The convex glass of a small car mirror has to be fixed in its ABS housing by this part alone. The glass is 52 mm across, 1.8 mm thick, weighs 9.5 g and has a 300 mm radius. Behind it the housing has a shoulder coned 4.4° to follow the glass, from 21 mm radius out to a rounded corner that starts just beyond 25 mm. At 21 mm radius the shoulder lies 3.61 mm behind the front of the rim, and the crown of the glass must stay behind that front. Wind pushes with 2.2 N. Between -30 and 70 °C the housing grows or shrinks up to 0.1 mm more than the glass, measured on the radius. Water that gets behind the glass must run out at the bottom. The parts are put in by hand, 100,000 a year.

Glue would need metering and curing time at the bench, and a hard joint would strain the glass as the housing moves. I use closed-cell foam tape with adhesive on both faces, cut from the roll on a steel-rule die.

The crown sets the thickness. From 3.61 mm I take 1.8 mm of glass and 0.74 mm of curvature, which leaves 1.07 mm. Tape of 0.8 mm keeps the crown 0.27 mm behind the rim, and 0.1 mm of movement shears it by only an eighth of its thickness.

The ring runs from 21 to 25 mm radius, so it covers the shoulder and stays off the rounded corner. Its 560 mm² carry the wind at 0.004 MPa. A 10° opening, about 4 mm wide, goes at the bottom as drain and vent. The ring is cut flat; over its 4 mm width the cone rises only 0.3 mm, which the foam follows.

The model, in FreeCAD:

```python
"""Tape ring. Cut flat; drawn as it lies on the coned shoulder.

Z = 0 is the shoulder at 23 mm radius, 3.76 mm behind the front of the rim; +Z points to the glass.
The opening is drawn beside +X; in the housing it goes at the bottom.
"""

from math import sqrt
import FreeCAD as App
import Part
from FreeCAD import Vector

GLASS_CURVE = 300  # radius of the convex face
TAPE_OUTER_R, TAPE_INNER_R = 25, 21
TAPE_THICK = 0.8
TAPE_GAP = 10  # degrees left open as drain and vent at the bottom


def sag(r):
    """How far the glass at radius r lies behind its crown."""
    return GLASS_CURVE - sqrt(GLASS_CURVE**2 - r**2)


SEAT_SLOPE = (sag(TAPE_OUTER_R) - sag(TAPE_INNER_R)) / (TAPE_OUTER_R - TAPE_INNER_R)  # it follows the back of the glass

rise = (TAPE_OUTER_R - TAPE_INNER_R) * SEAT_SLOPE / 2
profile = Part.makePolygon([
    Vector(TAPE_INNER_R, 0, rise),
    Vector(TAPE_OUTER_R, 0, -rise),
    Vector(TAPE_OUTER_R, 0, TAPE_THICK - rise),
    Vector(TAPE_INNER_R, 0, TAPE_THICK + rise),
    Vector(TAPE_INNER_R, 0, rise),
])
tape = Part.Face(profile).revolve(Vector(0, 0, 0), Vector(0, 0, 1), 360 - TAPE_GAP)

result = tape
Part.show(result)
```
